- Keeps a foot's pivot shaft in its bearings, and covers the outer bearing.
- Shaft: 20 mm, with an M6 thread in its end. The end stands 0.15 mm proud of the bearing's face.
- Bearing: 6004, 42 mm outside. Its inner ring is about 27 mm across and turns with the shaft.
- Housing: 50 mm outside, its end flush with the bearing's face. It does not turn with the shaft.
- Motion: the foot swings up to 30° each way.
- Load: a sideways pull of 200 N along the shaft.
- Close to the floor, so dust and mopping water.
- Two per machine, 200 a year.

The cap turns with the shaft, so it may touch the inner ring but neither the outer ring nor the housing. I turn it from 6061-T6 and anodise it black.

A boss 25 mm across and 1 mm high sits on the shaft's end and reaches over the inner ring only. Because the shaft stands 0.15 mm proud, the screw clamps the cap to the shaft and not the bearing, and the balls run without preload. The foot keeps that 0.15 mm as side play.

Outside the boss the disc is 48 mm wide and runs 1.15 mm clear of the housing. That covers the 42 mm bearing against dirt, though it does not seal it. The cap is 4 mm high in all, with a bevelled rim and a 6.6 mm hole for the M6 screw.

CAD program (build123d, mm):

```python
"""Ankle cap."""

from build123d import *

CLEAR = {3: 3.4, 4: 4.5, 5: 5.5, 6: 6.6, 8: 9, 10: 11}
ANKLE_SPIGOT = 48
AXLE_SHOULDER = 25


def turned(*profile):
    """A solid of revolution about Z, from its half section as (diameter, z)."""
    with BuildPart() as piece:
        with BuildSketch(Plane.XZ):
            Polygon(*[(d / 2, z) for d, z in profile], align=None)
        revolve(axis=Axis.Z)
    return piece.part


result = turned((CLEAR[6], 0), (AXLE_SHOULDER, 0), (AXLE_SHOULDER, 1), (ANKLE_SPIGOT, 1), (ANKLE_SPIGOT, 3), (ANKLE_SPIGOT - 2, 4), (CLEAR[6], 4))
```
